You are designing the lower cover of a small camera under a toy quadcopter. Measure from the seam with the upper half, in the aircraft's middle, forward positive.

- The seam's outline is given: 26 mm wide round +10, and 19.6 mm wide round −8.
- A 1 mm board hangs just below the seam, with chips 1.5 mm deep under it. Two 1.4 × 6 mm screws pass up through it at −2, 5.5 to each side, and need 3.5 mm in the upper half.
- The lens barrel is 12.6 mm across, on 3 mm trunnions at +14.5, and reaches 10 mm ahead of them. It must tilt at least 45° down, and stay where it is set: a 3 × 1 mm O-ring on each trunnion, 7 to 8 mm from the middle, is to be squeezed by a fifth.
- A lead leaves downward at +5, 4.5 to the left, in a glued sleeve 2.5 mm across.
- The case may reach 18 mm down.
- 0.9 W must escape. 100,000 a year.

The barrel's swing decides the front of this half. A slot about 13.5 mm wide, open to the front, lets the lens turn well past 45° down while the cheeks on either side still hold the trunnions.

The rest is a shallow moulded ABS bowl with a 1.1 mm wall, 9 mm deep at the ball and 7 at the tail, so it stays far from the floor.

Two posts rise to the underside of the board and clamp it against the upper half. The screws' heads sit in 3 mm wells, 2.5 mm below the seam, which leaves the 3.5 mm of thread that is wanted above.

The lead's hole is 2.6 mm. With its sleeve glued there, a tug on the wire stops at the case and spares the solder. Five slots round the tail match the air's way out above, so both faces of the board are cooled.

CAD program (build123d, mm):

```python
"""Camera bottom."""

import math
from build123d import *

DRAFT = 1
PILOT_D, CLEAR_D, WELL_D = 1.1, 1.6, 3
BOSS_D, SOCKET_BOSS_D = 3.2, 4.9
SHELL_SCREW_L = 6
FIT = 0.1
CAMERA_Z, CAMERA_Y, CAMERA_R, CAMERA_UP, CAMERA_DOWN, CAMERA_WALL = 38, 10, 13, 13, 9, 1.1
TAIL_Y, TAIL_R, TAIL_UP, TAIL_DOWN = -8, 9.8, 12.5, 7
GILL_COUNT, GILL_R, GILL_W, GILL_Z = 5, 5.4, 2, 2.5
MOUNT_Y, MOUNT_Z, MOUNT_D = (-6, 5), 49.4, 5.2
CASE_SCREW = (5.5, -2)
MODULE_SIZE = (15.5, 19, 1)
LEAD_HOLE = (-4.5, 5)
LEAD_HOLE_D = 2.6
PIVOT_Y = 14.5
BARREL_R = 6.3
BARREL_FRONT = 10
BARREL_GAP = 0.3
TRUNNION_D = 3
TRUNNION_X = 9.3
CHEEK_X = 7
CHEEK_W = 6.8
RING_SEAT_D = 4.6
RING_SEAT_L = 1.1
SIDES = (1, -1)


def tan(degrees):
    return math.tan(math.radians(degrees))


def post(x, y, z0, z1, d, draft=DRAFT):
    """A round post or hole of diameter d at z0, which widens toward z1 by its draft."""
    plane = Plane((x, y, z0), z_dir=(0, 0, z1 - z0))
    high = abs(z1 - z0)
    return Solid.make_cone(d / 2, d / 2 + high * tan(draft), high, plane) if draft else Solid.make_cylinder(d / 2, high, plane)


def block(xs, ys, zs):
    return Solid.make_box(*(abs(b - a) for a, b in (xs, ys, zs)), Plane((min(xs), min(ys), min(zs))))


def rib(xs, ys, z0, z1, draft=DRAFT / 2):
    """A rectangle at z0 that widens toward z1 by its draft."""
    grow = 2 * abs(z1 - z0) * tan(draft)
    ends = [Wire.make_rect(abs(xs[1] - xs[0]) + g, abs(ys[1] - ys[0]) + g, Plane((sum(xs) / 2, sum(ys) / 2, z))) for z, g in ((z0, 0), (z1, grow))]
    return Solid.make_loft(ends, ruled=True)


def slot(x, y, angle, length, width, z0, z1, draft=0):
    """A round-ended bar whose first end is centred on x, y at z0, and which widens toward z1 by its draft."""
    with BuildPart() as bar:
        with BuildSketch(Plane((x, y, z0)).rotated((0, 0, angle))):
            with Locations(((length - width) / 2, 0)):
                SlotOverall(length, width)
        if draft:
            grow = 2 * abs(z1 - z0) * tan(draft)
            with BuildSketch(Plane((x, y, z1)).rotated((0, 0, angle))):
                with Locations(((length - width) / 2, 0)):
                    SlotOverall(length + grow, width + grow)
            loft(ruled=True)
        else:
            extrude(amount=z1 - z0)
    return bar.solid()


def quarter_ellipse(wide, high):
    with BuildSketch(mode=Mode.PRIVATE) as quarter:
        with BuildLine():
            Bezier((wide, 0), (wide, high), (0, high), weights=(1, math.sqrt(0.5), 1))
            Polyline((0, high), (0, 0), (wide, 0))
        make_face()
    return quarter.sketch


def camera_dome(side, inset):
    """Half of the ball, and of the narrower tail that holds the board."""
    tail = quarter_ellipse(TAIL_R - inset, side * ((TAIL_UP if side > 0 else TAIL_DOWN) - inset))
    ball = quarter_ellipse(CAMERA_R - inset, side * ((CAMERA_UP if side > 0 else CAMERA_DOWN) - inset))
    with BuildPart() as dome:
        with BuildSketch(Plane.XZ.offset(-TAIL_Y)):
            add(tail)
        revolve(axis=Axis((0, TAIL_Y, 0), (0, 0, -1)), revolution_arc=180)
        extrude(dome.faces().sort_by(Axis.Y)[-1], amount=CAMERA_Y - TAIL_Y, dir=(0, 1, 0))
        with BuildSketch(Plane.YZ.shift_origin((0, CAMERA_Y, 0))):
            add(ball)
        revolve(axis=Axis((0, CAMERA_Y, 0), (0, 0, 1)))
    return dome.part


def trunnion(d, reach):
    return Solid.make_cylinder(d / 2, 2 * reach, Plane((-reach, 0, 0), z_dir=(1, 0, 0)))


def camera_skin(side):
    with BuildPart() as skin:
        add(camera_dome(side, 0))
        add(camera_openings(side), mode=Mode.SUBTRACT)
    return skin.part


def camera_gills(side):
    """A fan of slots round the tail lets air pass over both faces of the board"""
    gill = slot(GILL_R, 0, 0, TAIL_R, GILL_W, side * GILL_Z, side * (CAMERA_UP + 1), DRAFT / 2)
    return [Pos(0, TAIL_Y) * place * gill for place in PolarLocations(0, GILL_COUNT, 180 + 90 / GILL_COUNT, 180)]


def camera_openings(side):
    """Gills in both halves. Above: seats and pilot holes for the two bosses from which the camera hangs. Below: screw wells, the lead's hole and the slot in which the barrel tilts."""
    if side > 0:
        seat = MOUNT_Z - CAMERA_Z
        return camera_gills(side) + [post(0, y, seat, CAMERA_UP + 1, MOUNT_D + 2 * FIT) + post(0, y, seat - 3.8, seat, PILOT_D, 0) for y in MOUNT_Y]
    floor = -MODULE_SIZE[2] - 1.5
    cuts = [post(x, CASE_SCREW[1], floor, -CAMERA_DOWN, WELL_D, DRAFT / 2) + post(x, CASE_SCREW[1], floor, -MODULE_SIZE[2], CLEAR_D, 0) for x in (CASE_SCREW[0], -CASE_SCREW[0])]
    with BuildPart() as tilt_slot:
        with BuildSketch(Plane.XY.offset(-CAMERA_DOWN - 1)):
            with Locations((0, PIVOT_Y + BARREL_FRONT - 2.2)):
                RectangleRounded(2 * CHEEK_X - 0.4, 2 * BARREL_FRONT, 3)
        extrude(amount=CAMERA_DOWN + 1, taper=DRAFT / 2)
    return [*camera_gills(side), *cuts, tilt_slot.solid(), post(*LEAD_HOLE, -CAMERA_DOWN - 1, -5, LEAD_HOLE_D, 0)]


def camera_ways(side):
    """The seats of the trunnions and their friction rings, and the arch that lets the barrel rise to level."""
    ways = [Pos(0, PIVOT_Y) * (trunnion(TRUNNION_D + 2 * FIT, TRUNNION_X + FIT) + trunnion(RING_SEAT_D, CHEEK_X + RING_SEAT_L))]
    if side > 0:
        ways.append(Solid.make_cylinder(BARREL_R + BARREL_GAP, BARREL_FRONT, Plane((0, PIVOT_Y, 0), z_dir=(0, 1, 0))))
    return [way & block((-20, 20), (-20, 30), (0, side * 20)) for way in ways]


def camera_room(side):
    """The hollow of one half, with its screw bosses and the cheeks that bear the barrel"""
    far = side * (CAMERA_UP + 1)
    inside = [rib((way * CHEEK_X, way * (TRUNNION_X - 0.2)), (PIVOT_Y - CHEEK_W / 2, PIVOT_Y + CHEEK_W / 2), 0, far) for way in SIDES]
    screws = [(way * CASE_SCREW[0], CASE_SCREW[1]) for way in SIDES]
    with BuildPart() as room:
        add(camera_dome(side, CAMERA_WALL))
        if side > 0:
            inside += [post(x, y, 0, far, BOSS_D) for x, y in screws]
            inside += [post(0, y, MOUNT_Z - CAMERA_Z - 4.6, far, BOSS_D) + post(0, y, MOUNT_Z - CAMERA_Z - CAMERA_WALL, far, MOUNT_D + 2 * CAMERA_WALL) for y in MOUNT_Y]
        else:
            inside += [post(x, y, -MODULE_SIZE[2], far, SOCKET_BOSS_D, DRAFT / 2) for x, y in screws]
        add(inside, mode=Mode.SUBTRACT)
        add(camera_ways(side))
        if side > 0:
            add([post(x, y, 0, SHELL_SCREW_L - 1.8, PILOT_D, 0) for x, y in screws])
    return room.part


side = -1

with BuildPart() as case:
    add(camera_skin(side))
    add(camera_room(side), mode=Mode.SUBTRACT)

result = case.part
```
